The sliding half of a telescopic beam pushes a knife carriage 800 mm along a tree. It runs inside a tube that is 164 mm square inside. Leave 6 to 7.5 mm per side for bronze pads and shims.

The cylinder's 25 mm rod pin is the datum. The rod's eye is 132 mm wide, and the cylinder lies inside your beam. With the beam in, the cylinder's base eye, 162 mm wide, begins 1,238 mm behind the datum. The outer tube's pads are then centred 158 mm behind it, and 958 mm with the beam out. Your tail carries four pads of its own, one per side, 56 mm long. Each is located by two 19.9 mm buttons, 56 mm apart across the beam, which enter the wall by 7 mm. Two 20 mm ribs, welded inside the tail above and below the cylinder, back these pads. At full stroke the two sets must be at least 240 mm apart between centres.

The carriage is welded round the front end. A stall gives 35 kN at the pin and up to 23 kN·m of bending. Twelve a year.

A standard square tube already has the flat, parallel faces that the pads need, so the beam is sawn from S355 box section and drilled.

It is 150 mm square, which leaves 7 mm per side for pads and shims. The wall is 8 mm: the 134 mm inside just takes the 132 mm rod eye, and 23 kN·m gives about 117 MPa of bending.

The length is 1,285 mm, 50 mm ahead of the pin and 1,235 mm behind it. The tail stops 3 mm short of the base eye. The tail pads are centred 30 mm from the end, which puts the two sets 247 mm apart at full stroke. There 23 kN·m presses a pad with about 93 kN, more than the 8 mm wall should take alone so near its open end, so the ribs must be in before the beam is loaded.

Eight 20 mm holes, two per face, take the pads' buttons. The buttons carry the sliding friction and stay below the inner face. The 25 mm pin hole crosses both side walls and is reamed after the carriage is welded on. A 20 mm hole also crosses the side walls 218 mm behind the pin.

The part in build123d (millimetres):

```python
"""Inner beam. x runs along its axis from the front to the tail, z is up, and the rod pin, the brief's datum, is at x = -790."""

from build123d import *

PIN = 25
INNER = 150
BEAM_WALL = 8
BEAM_R = 12
NOSE_X, TAIL_X, SIGHT_HOLE = -840, 445, (-572, 32)
STROKE_FRONT = -790
BUTTON_D = 20
BUTTON_STEP = 56
TAIL_PAD_X = TAIL_X - 30


def rod(d, a, b, mode=Mode.ADD):
    """A round bar, or a drilling, from a to b."""
    add(Solid.make_cylinder(d / 2, (Vector(b) - Vector(a)).length, Plane(origin=a, z_dir=Vector(b) - Vector(a))), mode=mode)


def drilling(d, a, b):
    rod(d, a, b, Mode.SUBTRACT)


def beam_section(size):
    RectangleRounded(size, size, BEAM_R)
    RectangleRounded(size - 2 * BEAM_WALL, size - 2 * BEAM_WALL, BEAM_R - BEAM_WALL, mode=Mode.SUBTRACT)


with BuildPart() as beam:
    with BuildSketch(Plane.YZ.offset(NOSE_X)):
        beam_section(INNER)
    extrude(amount=TAIL_X - NOSE_X)
    drilling(PIN, (STROKE_FRONT, -INNER, 0), (STROKE_FRONT, INNER, 0))
    drilling(20, (SIGHT_HOLE[0], -INNER, SIGHT_HOLE[1]), (SIGHT_HOLE[0], INNER, SIGHT_HOLE[1]))
    for v in (-BUTTON_STEP / 2, BUTTON_STEP / 2):
        drilling(BUTTON_D, (TAIL_PAD_X, -INNER, v), (TAIL_PAD_X, INNER, v))
        drilling(BUTTON_D, (TAIL_PAD_X, v, -INNER), (TAIL_PAD_X, v, INNER))

result = beam.part
```
